A safety scanner looks out through an opening in a robot's nose. It needs a housing that holds it level and keeps splashes out of the electronics behind.

Datum: foremost point of the nose (x rearwards), centreline, floor.
- Nose cover: ABS, 4 mm thick, outer radius 1000 mm in plan. Opening 260 × 94 mm, corners 16 mm, centre 510 mm up. The housing attaches behind it, with nothing visible outside.
- Scanner: 80 × 80 mm base, 86 mm high, 0.6 kg; middle at x 58, base 463 mm up. Two M4 threads in its underside, 40 mm apart across the machine.
- Its two plugs leave at the back, 18 mm above the base and 26 mm apart, each up to 14 mm wide.
- View: free for 60° to each side.
- Space behind: to x 150.
- Jolts: 30 N on the scanner.
- Quantity: 200 a year.

The scanner needs a box about 100 mm deep behind an opening only 94 mm high. Formed from sheet, that would thin badly at the back corners, so the pocket is injection moulded in ABS with 3 mm walls. ABS also bonds well to the cover.

A flange 12 mm wide all round, shaped to the nose's inner radius, gives the adhesive its area. The inside starts at the full 260 × 94 mm, so the pocket takes nothing from the view: from the scanner's axis the opening's edges lie at about 69° to each side.

The floor has to be level for the scanner. The part is therefore drawn one degree off the floor, and the ceiling slopes by about two, so that both release. At x 100 the back wall leaves 2 mm behind the scanner. One opening of 54 × 22 mm, shielded by the scanner, passes both plugs.

The screw holes lie across the draw. Two drilled 4.5 mm holes are cheaper than slides in a tool for 200 a year.

CAD program (build123d, mm):

```python
"""Lidar pocket."""

import math
from functools import cache
from build123d import *

X, Y, Z = Vector(1, 0, 0), Vector(0, 1, 0), Vector(0, 0, 1)
UP = (Align.CENTER, Align.CENTER, Align.MIN)
CUT = Mode.SUBTRACT
WALL = 4
TRIM_WALL = 3
NOSE_R, NOSE_TURN, NOSE_FLAT, CORNER_R, DRAFT, NOSE_END = 1000, 16.4, 8, 209, 3, 278
WINDOW_Z, WINDOW_W, WINDOW_H = 510, 260, 94


def at(point, way=Z, across=None):
    """A place whose z points along way."""
    return Location(Plane(origin=point, z_dir=way, x_dir=across))


def axis_of(place):
    return Plane(place).z_dir


def grid(xs, ys, z=0):
    return [Pos(x, y, z) for y in ys for x in xs]


def within(frames, places):
    return [frame * place for frame in frames for place in places]


def flipped(places):
    return [place * Rot(180, 0, 0) for place in places]


def lifted(places, by):
    return [place * Pos(0, 0, by) for place in places]


def both(value):
    return -value, value


def nose_point(turn, out=0, run=0):
    """Plan of the nose, right half: the point where it has turned so far, run on along its tangent and moved outward."""
    way = lambda a: Vector(-math.cos(math.radians(a)), math.sin(math.radians(a)))
    centre, radius = Vector(NOSE_R, 0), NOSE_R
    if turn > NOSE_TURN:
        centre, radius = centre + way(NOSE_TURN) * (NOSE_R - CORNER_R) + way(NOSE_TURN + 90) * NOSE_FLAT, CORNER_R
    return centre + way(turn) * (radius + out) + way(turn + 90) * run


def block(x0, x1, y0, y1, z0, z1, mode=Mode.ADD):
    with Locations(((x0 + x1) / 2, (y0 + y1) / 2, (z0 + z1) / 2)):
        Box(abs(x1 - x0), abs(y1 - y0), abs(z1 - z0), mode=mode)


def rod(d, z0, z1, places=(Pos(),), mode=Mode.ADD):
    with Locations(*lifted(places, min(z0, z1))):
        Cylinder(d / 2, abs(z1 - z0), align=UP, mode=mode)


def holes(d, places, depth):
    rod(d, 0, -depth, places, CUT)


def pad(place, w, h, r, z0, z1, mode=Mode.ADD):
    """A rounded rectangle from z0 to z1 of a place."""
    extrude(patch(place * Pos(0, 0, z0), w, h, r), amount=z1 - z0, dir=axis_of(place), mode=mode)


def patch(place, w, h, r):
    with BuildSketch(Plane(place)) as sketch:
        RectangleRounded(w, h, r)
    return sketch.sketch


def nose_line(out, end):
    """The nose's plan as a line, from one side round to the other."""
    side = 90 - DRAFT
    run = (end - nose_point(side, out).X) / math.cos(math.radians(DRAFT))
    right = [nose_point(NOSE_TURN, out), nose_point(NOSE_TURN, out, NOSE_FLAT), nose_point(50, out), nose_point(side, out), nose_point(side, out, run)]
    left = [Vector(p.X, -p.Y) for p in right]
    with BuildLine() as line:
        ThreePointArc(left[0], (-out, 0), right[0])
        for p in (left, right):
            Line(p[0], p[1])
            ThreePointArc(*p[1:4])
            Line(p[3], p[4])
    return line.wire()


def nose_slab(out, end, z0, z1, mode=Mode.ADD):
    line = nose_line(out, end)
    face = Face(Wire([*line.edges(), Edge.make_line(line @ 0, line @ 1)]))
    extrude(Pos(0, 0, z0) * face, amount=z1 - z0, dir=Z, mode=mode)


LOW_LIDAR = Pos(58, 0, WINDOW_Z - WINDOW_H / 2)
LOW_LIDAR_SCREWS = flipped(grid([0], both(20), -3))


def moulding(raised, ground, hollow, lumps, pockets):
    """A shape raised over a ground and hollowed from the ground's side; then any lumps are added, and the pockets cut."""
    add(raised)
    add(hollow, mode=CUT)
    add(ground, mode=CUT)
    for solid in lumps:
        add(solid)
    for solid in pockets:
        add(solid, mode=CUT)


@cache
def pocket_solids():
    front, depth = at((0, 0, WINDOW_Z), X, Y), 100

    def box(wall):  # the floor is level, and the ceiling has the draft of both
        loft([patch(front * Pos(0, -less / 2, x), WINDOW_W + 2 * wall - less, WINDOW_H + 2 * wall - less, 16 + wall - less / 2) for x, less in ((0, 0), (depth + wall, 4))])

    with BuildPart() as raised:
        pad(front, WINDOW_W + 24, WINDOW_H + 24, 28, 0, 30)
        nose_slab(-WALL - 2.6, NOSE_END, 400, 600, CUT)
        box(TRIM_WALL)
    with BuildPart() as ground:
        block(-60, 60, -220, 220, 380, 640)
        nose_slab(-WALL - 0.05, NOSE_END, 300, 700, CUT)
    with BuildPart() as hollow:
        box(0)
    with BuildPart() as cable_way:
        pad(at((0, 0, LOW_LIDAR.position.Z + 18), X, Y), 54, 22, 8, depth, depth + 5)
    return raised.part, ground.part, hollow.part, [], [cable_way.part]


with BuildPart() as pocket:
    moulding(*pocket_solids())
    holes(4.5, within([LOW_LIDAR], lifted(LOW_LIDAR_SCREWS, 1)), 5)

result = pocket.part
```
